A stove's mains inlet needs an enclosure on the inside of its left jacket wall, 1,500 a year. Space is tight: a heat shield stands 30 mm from the jacket's inner face.

Datum: the inlet's centre, at its front mounting face. That centre is 13 mm from the jacket. The inlet, an IEC C16 type, faces forward. Its flange is 22 wide and 50 high, its body 19.6 x 27.1, its two ST3.5 screws are 40 apart vertically, and its terminals reach 24 mm back. Three 2.5 mm leads need room to bend, then leave rearward through a grommet for a 13 mm hole in 1 mm sheet.

Two ST4.8 screws come through the jacket from outside, 15 and 55 mm behind the datum and 37 mm above it. The inlet is limited to 120 °C, so the enclosure must touch nothing that belongs to the firebox.

Heat decides the mounting: the box hangs only on the cool jacket, and the jacket serves as its closed side. That saves a lid and leaves the wiring open until the box is screwed on.

It is 28 mm deep, 2 mm short of the shield, and 56 mm high for the 50 mm flange. The 70 mm length leaves 45 mm behind the terminals for the leads to turn.

One piece of 1 mm galvanised DX51D is laser-cut and bent, with reliefs at the corners where the folds meet. The front has a 20 x 27.5 mm cut-out with two 2.6 mm screw holes, and the rear a 13 mm hole for the grommet. A 16 mm foot turns up flat against the jacket, with 3.8 mm holes for the tapping screws, so they are driven from outside.

The model, in FreeCAD:

```python
"""Junction box. Hangs on the cool jacket, which closes it, and touches nothing of the firebox.

The origin lies on the jacket's inner face, level with the inlet's centre and 35 mm behind its mounting face;
x points away from the jacket, y rearward and z up.
"""

import FreeCAD as App
import Part
from FreeCAD import Vector

SIDES = (-1, 1)
SKIN = 1
PILOT = 3.8
JACKET_X = 342
LINING_X = JACKET_X - SKIN
GROMMET_D = 13
JUNCTION_Y, JUNCTION_Z, JUNCTION, JUNCTION_FOOT = 99, 54, (28, 70, 56), 16
JUNCTION_SCREWS = [(JUNCTION_Y + s * 20, JUNCTION_Z + JUNCTION[2] / 2 + 9) for s in SIDES]
INLET_X, INLET_CUT, INLET_PITCH = 13 - LINING_X, (20, 27.5), 40  # IEC 60320 C16

depth, half_y, half_z = JUNCTION[0], JUNCTION[1] / 2, JUNCTION[2] / 2


def prism(points, direction):
    """Extrudes the closed outline through the points."""
    return Part.Face(Part.makePolygon(points + points[:1])).extrude(direction)


def fillet(solid, radius, middles):
    """Rounds the edges whose midpoints are given."""
    edges = [e for e in solid.Edges if any(e.CenterOfMass.isEqual(m, 1e-5) for m in middles)]
    return solid.makeFillet(radius, edges)


# Top, bottom and foot, bent with inside radius SKIN
box = prism(
    [Vector(x, 2.5 - half_y, z) for x, z in [
        (0, -half_z),
        (depth, -half_z),
        (depth, half_z),
        (SKIN, half_z),
        (SKIN, half_z + JUNCTION_FOOT),
        (0, half_z + JUNCTION_FOOT),
        (0, half_z - SKIN),
        (depth - SKIN, half_z - SKIN),
        (depth - SKIN, -half_z + SKIN),
        (0, -half_z + SKIN),
    ]],
    Vector(0, 2 * (half_y - 2.5), 0),
)
box = fillet(box, SKIN, [Vector(depth - SKIN, 0, s * (half_z - SKIN)) for s in SIDES])
box = fillet(box, 2 * SKIN, [Vector(depth, 0, s * half_z) for s in SIDES])
box = fillet(box, SKIN, [Vector(SKIN, 0, half_z)])
box = fillet(box, 2 * SKIN, [Vector(0, 0, half_z - SKIN)])

# Front and rear walls, joined by the one that faces the shield
sides = prism(
    [Vector(x, y, 2.5 - half_z) for x, y in [
        (0, -half_y),
        (depth, -half_y),
        (depth, half_y),
        (0, half_y),
        (0, half_y - SKIN),
        (depth - SKIN, half_y - SKIN),
        (depth - SKIN, -half_y + SKIN),
        (0, -half_y + SKIN),
    ]],
    Vector(0, 0, 2 * (half_z - 2.5)),
)
sides = fillet(sides, SKIN, [Vector(depth - SKIN, s * (half_y - SKIN), 0) for s in SIDES])
sides = fillet(sides, 2 * SKIN, [Vector(depth, s * half_y, 0) for s in SIDES])

inlet_x = INLET_X + LINING_X
inlet = [
    Part.makeBox(
        INLET_CUT[0], half_y, INLET_CUT[1],
        Vector(inlet_x - INLET_CUT[0] / 2, -half_y, -INLET_CUT[1] / 2),
    )
] + [
    Part.makeCylinder(1.3, half_y, Vector(inlet_x, -half_y, s * INLET_PITCH / 2), Vector(0, 1, 0))
    for s in SIDES
]
grommet = Part.makeCylinder(GROMMET_D / 2, SKIN, Vector(inlet_x, half_y - SKIN, 0), Vector(0, 1, 0))
screws = [
    Part.makeCylinder(PILOT / 2, SKIN, Vector(0, y - JUNCTION_Y, z - JUNCTION_Z), Vector(1, 0, 0))
    for y, z in JUNCTION_SCREWS
]

result = box.fuse(sides).cut(inlet + [grommet] + screws).removeSplitter()
Part.show(result)
```
